A robot's track tensioner is held on a 10 mm aluminium plate by four M6 screws, which slide in two parallel slots 7.5 mm wide and 36 mm apart. This part sits behind one slot and takes the threads of that slot's two screws, 30 mm apart. It must slide along with them when they are slack, without turning or dropping off. A shock on the idler can push 2.65 kN along the slots, and friction alone must hold it. Behind the plate there are 18 mm of room to the hull. A 25 mm boss stands 49 mm ahead of the tensioner's middle and 25 mm below it, and the tensioner moves 10 mm towards it. Splashed with mud; 160 a year.

Shared by four screws at friction 0.15, the shock needs 2,650 / 4 / 0.15 = 4.4 kN of preload in each. An M6 stainless screw gives about 6 kN, so the threads must stand that again and again. I use 6 mm S355, which gives one diameter of steel thread.

One bar for two screws can't turn, so nobody has to hold a nut in the narrow gap.

At 14 mm wide it overlaps the slot by 3.25 mm on each side. Two screws press 12 kN on about 278 mm², or 43 MPa, which the aluminium bears easily. The 44 mm length leaves 7 mm beyond each screw's axis, 4 mm of it steel, and still clears the boss by about 4.7 mm with the tensioner fully forward.

It is laser cut, tapped, tumbled and powder coated with its threads plugged.

The model, in build123d:

```python
"""Clamp bar."""

import math
from functools import cache
from build123d import *

ANCHOR_SCREW = (15, 18)
CLAMP_BAR = (44, 14, 6)
OVER = Rot(180, 0, 0)


def spots(points, z=0, under=False):
    """Places on a face at height z that looks up, or down."""
    return [Pos(x, y, z) * OVER if under else Pos(x, y, z) for x, y in points]


def toward(a, b, distance):
    share = distance / math.dist(a[:2], b[:2])
    return a[0] + (b[0] - a[0]) * share, a[1] + (b[1] - a[1]) * share


def turned(*points):
    """Half the section of a round piece, from (diameter, z) or (diameter, z, chamfer)."""
    line, corners = [(p[0] / 2, p[1]) for p in points], []
    for i, p in enumerate(points):
        corners += [toward(line[i], line[i - 1], p[2]), toward(line[i], line[(i + 1) % len(line)], p[2])] if len(p) > 2 else [line[i]]
    with BuildSketch(Plane.XZ) as section:
        Polygon(*corners, align=None)
    return section.sketch


def outline(points, plane=Plane.XY):
    """A polygon from (x, y) or (x, y, corner radius)."""
    with BuildSketch(plane) as shape:
        Polygon(*[p[:2] for p in points], align=None)
        for radius in sorted({p[2] for p in points if len(p) > 2}):
            fillet([v for v in shape.vertices() if any(p[2:] == (radius,) and math.dist(p[:2], (v.X, v.Y)) < 1e-4 for p in points)], radius)
    return shape.sketch


def level(z):
    return Plane.XY.offset(z)


def panel(x0, x1, y0, y1, radius=0, z=0):
    return outline([(x, y, radius) if radius else (x, y) for x, y in ((x0, y0), (x1, y0), (x1, y1), (x0, y1))], level(z))


@cache
def cutter(*points):
    with BuildPart() as tool:
        revolve(turned((0, 0), *points), Axis.Z)
    return tool.part


def sink(places, *points):
    """Takes a stepped hole, (diameter, z) from the face inward, out of the piece being built at each place."""
    with Locations(*places):
        add(cutter(*points), mode=Mode.SUBTRACT)


def drill(places, d, depth):
    sink(places, (d, 0), (d, -depth), (0, -depth))


@cache
def make_clamp_bar():
    """The threads for two of the tensioner's screws, behind a slot of the plate."""
    long, wide, thick = CLAMP_BAR
    with BuildPart() as piece:
        extrude(panel(-long / 2, long / 2, -wide / 2, wide / 2, 3), thick)
        drill(spots([(-ANCHOR_SCREW[0], 0), (ANCHOR_SCREW[0], 0)], thick), 6, thick)
    return piece.part


result = make_clamp_bar()
```
